A robot's column turns a little more than a full turn on its base, and a swinging steel bar on the base stops it at either end. Design the pivot that carries this bar: it stands in a blind hole of 20 mm, 34 mm deep, in a boss on the iron base, and the bar, 20 mm thick with a 22 mm bore, swings through 80° right in front of the boss and must not come off. If the column runs into the stop under full drive and the bar seats badly, up to 20 kN can push it sideways on the pivot, midway through its thickness; the shop air is dusty, nobody will oil the pivot, and 40 are needed a year.

The pivot is a short cantilever, so bending sets the material. With 20 kN acting 11 mm from the root, the moment is 220 N m. A 20 mm section has a modulus of 790 mm³, which gives about 280 MPa. Mild steel would yield, so I take 42CrMo4.

All of it is round, and one turned piece does the job without a screw or a clip. The shank is 20.06 and 33 long, a press fit that leaves 1 mm at the bottom of the hole. The journal is 21.7, so the bar has 0.3 of play and swings freely even with dust in it. It is 21.3 long for a bar of 20. A 32 mm head, 4.7 thick, keeps the bar on. The edges are broken by 0.5, which also helps the shank into its hole. Blackening is enough protection indoors.

CAD program (CadQuery, mm):

```python
"""Toggle pin. z points out of the boss, whose face is at z = -1; the bar lies from z = 0 to 20."""

import cadquery as cq

PRESS = 0.03
CHAMFER = 0.5

TOGGLE_T = 20
TOGGLE_PIN_D = 20

press_r = (TOGGLE_PIN_D + 2 * PRESS) / 2
pivot_r = (TOGGLE_PIN_D + 1.7) / 2
head_r = 32 / 2
head_z = TOGGLE_T + 0.3
top_z = TOGGLE_T + 5

result = (
    cq.Workplane("XZ")
    .polyline([
        (0, -34),
        (press_r - CHAMFER, -34),
        (press_r, -34 + CHAMFER),
        (press_r, -1),
        (pivot_r - CHAMFER, -1),
        (pivot_r, -1 + CHAMFER),
        (pivot_r, head_z),
        (head_r - CHAMFER, head_z),
        (head_r, head_z + CHAMFER),
        (head_r, top_z - CHAMFER),
        (head_r - CHAMFER, top_z),
        (0, top_z),
    ])
    .close()
    .revolve(360, (0, 0), (0, 1))
)
```
